- Carries an air cylinder's force from the piston to the machine's load.
- Datum: the outer tip.
- Load end: M5 thread for two 4 mm nuts with a 5 mm bracket between them.
- Guide: 5 mm bore bush, 8 mm long, behind a U-cup seal. With the rod retracted, the seal starts at 21.5 mm and the bush at 24.2 mm. The rod is fitted through both from the front, piston end first.
- Piston: front face at 148 mm, with a 5 mm bore to 153 mm and a 3 mm hole beyond. A washer with a 3.2 mm hole ends at 159 mm. Behind it 2 mm is free, 9 mm across.
- Loads: allow 590 N both ways at end stops; 141 N thrust with 125 mm standing out of the bush. Side loads are guided elsewhere.
- The piston must never work loose; the joint is never reopened.
- Indoors, wiped with mild cleaner.
- 20,000 a year.

An exposed sliding rod must not rust, and its inner end must be soft enough to form. Stainless 304 does both. The ends are turned and the shank is ground to 4.97 mm for the bush.

With 125 mm standing free and the bush taken as rigid, it buckles at about 910 N. That leaves ample room for bearing play at 141 N of thrust.

At the piston end the shank enters the 5 mm bore and stops on a shoulder. A 2.95 mm stud goes on through the washer and is riveted to a head 4.6 mm wide and 1 mm high. Nothing can unscrew. At 590 N the stud sees 590 / 6.8 = 86 MPa and the head 64 MPa in shear.

Before the shoulder, the shank tapers to 4.6 mm over 0.7 mm. This 15° cone opens the seal's lip as the rod goes in.

The thread is 15 mm long. Two nuts, the bracket and the 0.7 mm tip chamfer use 13.7 mm. A 4 mm neck separates thread and shank.

CAD program (CadQuery, mm):

```python
"""Piston rod. Origin: the tip. The stud's tail is riveted down once the piston is on."""

import cadquery as cq

STROKE = 100
OVERTRAVEL = 0.5  # middle of the stroke's tolerance, +1/0
BLOCK_L = 20.5
SPIGOT_L = 6
BUMPER_PROUD = 1
FRONT_LAND, SEAL_LAND, WEAR_LAND = 1.4, 1, 0.8  # the front one strikes the bumper
SEAL_GROOVE_W = 2.5
MAGNET_GROOVE_W = 2.2
WEAR_GROOVE_W = 2.3
PILOT_L = 5  # the rod's shank centres the piston
STUD_HOLE_D = 3
STUD_D, STUD_CHAMFER = STUD_HOLE_D - 0.05, 0.4
RIVET_D, RIVET_H, RIVET_R = 4.6, 1, 0.5
ROD_D = 5
SHANK_D = ROD_D - 0.03  # e8 in the bush
ROD_OUT, ROD_THREAD_L = 20, 15
NECK_D, NECK_L, NECK_TAPER = 4, 0.5, 1
THREAD_CHAMFER = 0.5
TIP_CHAMFER = 0.7
SHOULDER_D, SHOULDER_LEAD = 4.6, 0.7  # a 15 degree cone that starts under the rod seal's lip
SEAL_GROOVE_Z = FRONT_LAND
MAGNET_GROOVE_Z = SEAL_GROOVE_Z + SEAL_GROOVE_W + SEAL_LAND
WEAR_GROOVE_Z = MAGNET_GROOVE_Z + MAGNET_GROOVE_W + WEAR_LAND
PISTON_L = WEAR_GROOVE_Z + WEAR_GROOVE_W + WEAR_LAND
TRAVEL = STROKE + OVERTRAVEL
PISTON_Z = BLOCK_L + SPIGOT_L + BUMPER_PROUD + TRAVEL
SHANK_FROM = ROD_THREAD_L + THREAD_CHAMFER + NECK_L + NECK_TAPER  # from the rod's tip
SHANK_TO = ROD_OUT + PISTON_Z + PILOT_L
RIVET_Z = ROD_OUT + PISTON_Z + PISTON_L
RIVET_TAIL = round(RIVET_H * (RIVET_D / STUD_D) ** 2, 1)  # the length of stud that makes the head


def revolved(points):
    """A solid turned about z, from (diameter, z) corners."""
    return (
        cq.Workplane("XZ")
        .polyline([(d / 2, z) for d, z in points])
        .close()
        .revolve(360, (0, 0, 0), (0, 1, 0))
    )


riveted = True

neck = ROD_THREAD_L + THREAD_CHAMFER
rod = revolved([
    # Threaded end and neck
    (0, 0), (ROD_D - 2 * TIP_CHAMFER, 0), (ROD_D, TIP_CHAMFER), (ROD_D, ROD_THREAD_L), (NECK_D, neck),
    (NECK_D, neck + NECK_L),
    # Ground shank, with the cone that leads it through the rod seal
    (SHANK_D, SHANK_FROM), (SHANK_D, SHANK_TO - SHOULDER_LEAD), (SHOULDER_D, SHANK_TO), (0, SHANK_TO),
])

# Stud for the piston, and its head or tail
stud = cq.Workplane("XY", origin=(0, 0, SHANK_TO)).circle(STUD_D / 2).extrude(RIVET_Z - SHANK_TO)
end = cq.Workplane("XY", origin=(0, 0, RIVET_Z))
if riveted:
    end = end.circle(RIVET_D / 2).extrude(RIVET_H).faces(">Z").edges().fillet(RIVET_R)
else:
    end = end.circle(STUD_D / 2).extrude(RIVET_TAIL).faces(">Z").edges().chamfer(STUD_CHAMFER)

result = rod.union(stud).union(end)
```
